An exoskeleton's knee is driven through two torsion springs in series, and this is the one on the brake's side, needed 20 times a year. It must turn with 400 to 500 N m/rad, carry 18 N m reversing at every step and 30 N m at peak, and give a little sideways, as its two ends stand up to 0.25 mm out of line. Measured down from the brake bearing's inner ring, on which it seats, the shaft offers a 13 mm hexagon to 19.35 mm with an M5 thread in its end; a sensor ring of 22 mm bore sits from 3 to 7 mm, fixed parts around it reach down to 8.7 mm, and at 19.85 mm a spacer ring, 55 to 69 mm across, leads to the other spring with six M4 screws and two 3 mm pins on a 31 mm radius. The screws are evenly spaced, and the pins stand opposite each other, each midway between two screws. To clear the arms' outer roots, four 12 mm rounds open the spacer's bore, centred 25 mm from the axis and 55° to either side of each pin.

Hub, arms and rim are one piece of 42CrMo4, so no joint inside the spring can work loose. It is turned, broached and hardened; the slots are wire-eroded last, so hardening can't distort the arms.

Two spiral arms give a long spring in a disc 69 mm across and 9 mm thick. The slots are only 0.8 mm wide, which leaves the steel in the arms, and the arms are widest where they bend most. Each slot ends in a 2.5 mm eye to ease the stress at the root. I aim for 460 N m/rad, a twist of 30 / 460 = 0.065 rad, or 3.7°, at peak. I estimate 230 MPa at 18 N m and 380 MPa at 30 N m; both are to be tested. If overloaded, the slots close and stop the twist.

The 22 mm hub carries the sensor ring and reaches up to the bearing. Its hexagon is pressed on the shaft. The rim has the M4 threads, so no nuts stand above it.

The part in build123d (millimetres):

```python
"""Output spring body. It is drawn with z up from the disc's upper face, which lies 10.85 below the bearing's inner ring."""

import math
from build123d import *

HOUSING_DROP = 57  # from the knee's pivot down to the top of the brake
LEAD = 0.4  # lead-in chamfer of seats and spigots
STUB_HEX = 13
SIDE_PLATE_T = 10
CASING_L = 29
BEARING_NIP = 0.15  # the brake bearing stands so far out of the brake's underside
PACK_TOP = -117
SPRING_D = 69
SPRING_T = 9
SPRING_CIRCLE = 31
SPIRAL_SLOT, SPIRAL_EYE = 0.8, 2.5  # a slot ends in a round eye at each root
SPIRAL_START, SPIRAL_HEADING = (-4.5, -12.5), -53
SPIRAL_RUNS = ((6.4, 81), (19.7, 64), (14.6, 111), (25.1, 56), (21.5, 129), (31, 90))  # a slot's middle line, from the hub outward: (radius, angle)
CODE_RING = (22, 29, 4)
UP = Vector(0, 0, 1)
DOWN = -UP


def sin(angle):
    return math.sin(math.radians(angle))


def cos(angle):
    return math.cos(math.radians(angle))


BRAKE_Z = -HOUSING_DROP - SIDE_PLATE_T - CASING_L / 2  # middle of the brake, from the knee's pivot
BRAKE_LOW = BRAKE_Z - CASING_L / 2 - SIDE_PLATE_T
BRAKE_BEARING_Z = BRAKE_LOW - BEARING_NIP


def ring(radius, angles, z=0, x=0):
    """Points on a bolt circle about z."""
    return [(x + radius * cos(a), radius * sin(a), z) for a in angles]


def turn(profile):
    """Revolves a half section of (radius, z) about z."""
    revolve(Face(Wire.make_polygon([(r, 0, z) for r, z in profile])), Axis.Z)


def sink(points, into, profile):
    tool = Solid.revolve(Face(Wire.make_polygon([(r, 0, z) for r, z in profile])), 360, Axis.Z)
    add([Plane(p, z_dir=into).location * tool for p in points], mode=Mode.SUBTRACT)


def holes(points, into, d, depth, lead=0, point=False):
    """Round holes from these points; lead: a chamfer or countersink at the mouth; point: they end in the drill's cone."""
    mouth = [(d / 2 + lead, 0), (d / 2, lead)] if lead else [(d / 2, 0)]
    sink(points, into, [(0, 0), *mouth, (d / 2, depth), (0, depth + 0.3 * d * point)])


def hexagon_hole(flats, low, high):
    with BuildSketch(Plane.XY.offset(low)) as hole:
        RegularPolygon(flats / 2, 6, major_radius=False)
    extrude(hole.sketch, high - low, mode=Mode.SUBTRACT)


OUTPUT_HUB_L = BRAKE_BEARING_Z - PACK_TOP


def spring_section(bore, hub):
    """z = 0 is the face on which the hub stands."""
    r, seat = bore / 2, CODE_RING[0] / 2
    return [(r, -SPRING_T), (SPRING_D / 2, -SPRING_T), (SPRING_D / 2, -LEAD), (SPRING_D / 2 - LEAD, 0), (seat, 0), (seat, hub - 1.5), (seat - 1.5, hub), (r + LEAD, hub), (r, hub - LEAD)]


def spiral_arcs():
    point, way, arcs = Vector(SPIRAL_START), Vector(cos(SPIRAL_HEADING), sin(SPIRAL_HEADING)), []
    with BuildLine():
        for run in SPIRAL_RUNS:
            arcs.append(JernArc(point, way, *run))
            point, way = arcs[-1] @ 1, arcs[-1] % 1
    return arcs


def spring_body(bore, hub, screw_hole):
    """Hub and rim, joined by two spiral arms between wire-eroded slots."""
    arcs = spiral_arcs()
    with BuildSketch() as slot:
        SlotArc(Wire(arcs), SPIRAL_SLOT)
        with Locations(arcs[0] @ 0, arcs[-1] @ 1):
            Circle(SPIRAL_EYE / 2)
    with BuildPart() as piece:
        turn(spring_section(bore, hub))
        with BuildSketch(), PolarLocations(0, 2):
            add(slot.sketch)
        extrude(amount=-SPRING_T, mode=Mode.SUBTRACT)
        holes(ring(SPRING_CIRCLE, range(0, 360, 60)), DOWN, screw_hole, SPRING_T)
        holes(ring(SPRING_CIRCLE, (90, 270)), DOWN, 3, SPRING_T)
    return piece.part


blank = spring_body(STUB_HEX, OUTPUT_HUB_L, 4)
with BuildPart() as piece:
    add(blank)
    hexagon_hole(STUB_HEX, -SPRING_T, OUTPUT_HUB_L)

result = piece.part
```
